- Holds a pair of landing legs, left and right, between the two longerons of a drone.
- Datum: the middle of the face that the legs bear on; x across, y along the fuselage, z up, in mm.
- Legs: flat blades, 26 wide and 4 thick, under z = 0. Each has M4 threads at 15 and 31 from the middle; the screws come from above.
- Longerons: inner faces at x ±52, from z 6 upward, with 3.4 holes for M3 at z 14, y −26 and y 10.
- A tray lies above, at z 19, with an opening over the leg screws on each side: x 6 to 38, y −14 to 46.
- The fuselage shell curves up beside the mount: its inside reaches about z 0 at x ±52, near y 16.
- Hard landing: 205 N up at each foot, 157 out from the middle and 167 below the datum, with half as much drag along y.
- Wet grass and dust; 120 a year.

Both feet pushing up bend the mount in its middle: 205 N × (157 − 52) mm = 21.5 N·m. A floor 20 wide and 8 thick, less a 4.5 mm screw hole, has 165 mm³, which gives 130 MPa. Aluminium 6061-T6 yields at about twice that. I mill it from both sides.

Drag is the reason for the long ears. About 102 N at the foot, 181 mm below the longeron screws, gives 18.5 N·m on each side. Over the 36 mm between two M3 screws that is some 515 N each, so the ears are also bonded. They are 48 long and reach z 18, 1 mm below the tray. Their 6 mm thickness gives M3 two diameters of thread.

Between the ears the block is open above the floor, so a driver reaches the leg screws through the tray's openings. The lower end edges have a 4 mm bevel, which clears the shell and puts the legs' bearing edge at x = 48.

CAD program (CadQuery, mm):

```python
"""Leg mount. The legs bear on z = 0. Its long ears are screwed and bonded to the longerons, and take the drag on the feet."""

import cadquery as cq

PLATE = 2
LONGERON_X = 53
TRAY_Z = 186
LEG_T = 4
LEG_Z = 165
LEG_SCREWS = (15, 31)
LEG_MOUNT_W, LEG_MOUNT_T, LEG_MOUNT_EAR, LEG_MOUNT_SCREWS, LEG_MOUNT_SCREW_Z = 20, 8, 6, (-26, 10), 181

M4_CLEAR = 4.5
LEG_SEAT = LEG_Z + LEG_T / 2
LEG_MOUNT_HALF, LEG_MOUNT_H, LEG_MOUNT_BEVEL, LEG_MOUNT_ROOT = LONGERON_X - PLATE / 2, TRAY_Z - 1 - LEG_SEAT, 4, 2


def leg_mount_blank():
    ears = (
        cq.Workplane("XY", origin=(0, sum(LEG_MOUNT_SCREWS) / 2, 0))
        .rarray(2 * LEG_MOUNT_HALF - LEG_MOUNT_EAR - LEG_MOUNT_ROOT, 1, 2, 1)
        .rect(LEG_MOUNT_EAR + LEG_MOUNT_ROOT, LEG_MOUNT_SCREWS[1] - LEG_MOUNT_SCREWS[0] + 12)
        .extrude(LEG_MOUNT_H)
    )
    return (
        cq.Workplane("XY")
        .rect(2 * LEG_MOUNT_HALF, LEG_MOUNT_W)
        .extrude(LEG_MOUNT_H)
        .union(ears)
        .edges("|Z")
        .filter(lambda e: abs(abs(e.Center().y) - LEG_MOUNT_W / 2) < 0.01 and abs(e.Center().x) < LEG_MOUNT_HALF - 1)
        .fillet(5.5)
    )


inner = LEG_MOUNT_HALF - LEG_MOUNT_EAR
channel = (
    cq.Workplane("XY")
    .box(2 * inner, 100, 2 * LEG_MOUNT_H)
    .edges("|Y")
    .fillet(LEG_MOUNT_ROOT)
    .translate((0, 0, LEG_MOUNT_T + LEG_MOUNT_H))
)
leg_holes = (
    cq.Workplane("XY", origin=(0, 0, -1))
    .pushPoints([(side * x, 0) for x in LEG_SCREWS for side in (1, -1)])
    .circle(M4_CLEAR / 2)
    .extrude(LEG_MOUNT_H + 1)
)
ear_holes = (
    cq.Workplane("YZ")
    .pushPoints([(y, LEG_MOUNT_SCREW_Z - LEG_SEAT) for y in LEG_MOUNT_SCREWS])
    .circle(3 / 2)  # M3
    .extrude(60, both=True)
)

result = (
    leg_mount_blank()
    .faces("<Z")
    .edges("<X or >X")
    .chamfer(LEG_MOUNT_BEVEL)
    .cut(channel)
    .cut(leg_holes)
    .cut(ear_holes)
)
```
